A small gear motor has to hang in a breaker's drive case; design its mount. Datum is the motor's shaft, which runs left to right. The only wall to fix to is vertical, 116 mm behind the shaft, and takes a weld. The motor's face has four M5 threads at 28 mm in front of and behind the shaft, 10 mm below and 34 mm above it. The shaft is 12 mm thick. Its pinion, 38 mm across and 34 mm in pitch diameter, is already pressed on when the motor is lowered in from above; the pinion's middle is 23 mm from the motor's face. Stalled, the motor gives 28 N m. It weighs 2.1 kg. The case's front is 71 mm ahead of the shaft. 400 a year.

The pinion can't pass a plain shaft hole, so the mount needs a way in from the top. I use a flat 5 mm S235 plate, laser-cut, welded to the wall by one edge and plated with the case. A 16 mm slot runs from the shaft's place up through the top edge; the 12 mm shaft slides down it with the pinion beyond the plate. Four 5.5 mm holes take the screws.

At stall the teeth push with 28 / 0.017 = 1650 N, 20.5 mm from the plate's middle. That twists the plate out of its plane with 34 N m. Behind the motor it is about 70 mm high, so the stress is about 115 MPa, half of yield. At the wall it grows to 80 mm for the weld.

The front edge stops 42 mm ahead of the shaft, well short of the case's front.

The part in CadQuery (millimetres):

```python
"""Motor plate."""

import cadquery as cq

CASE_SIDE = 5
CASE_SHEET = 4
CASE_Y = (24, 215, 420)
CAM_SHAFT = (95, 850)
MODULE = 2
PINION_TEETH = 17
WHEEL_TEETH = 52
MOTOR_AXIS = (CAM_SHAFT[0], CAM_SHAFT[1] + MODULE * (PINION_TEETH + WHEEL_TEETH) / 2)
MOTOR_SCREWS = [(a, b) for a in (-28, 28) for b in (-10, 34)]

BACK_WALL_Y = CASE_Y[1] - CASE_SHEET

part = (
    cq.Workplane("YZ")
    .polyline([(-42, -28), (42, -28), (62, 0), (BACK_WALL_Y - MOTOR_AXIS[0], 0), (BACK_WALL_Y - MOTOR_AXIS[0], 80), (-42, 52)])
    .close()
    .extrude(CASE_SIDE)
    .edges("|X and (not >Y)")
    .fillet(6)
    .faces(">X")
    .workplane(origin=(0, 0, 0))
    .pushPoints([(0, 40)])
    .slot2D(80 + 2 * 8, 2 * 8, 90)
    .cutThruAll()
    .pushPoints(MOTOR_SCREWS)
    .hole(5.5)
)

result = part
```
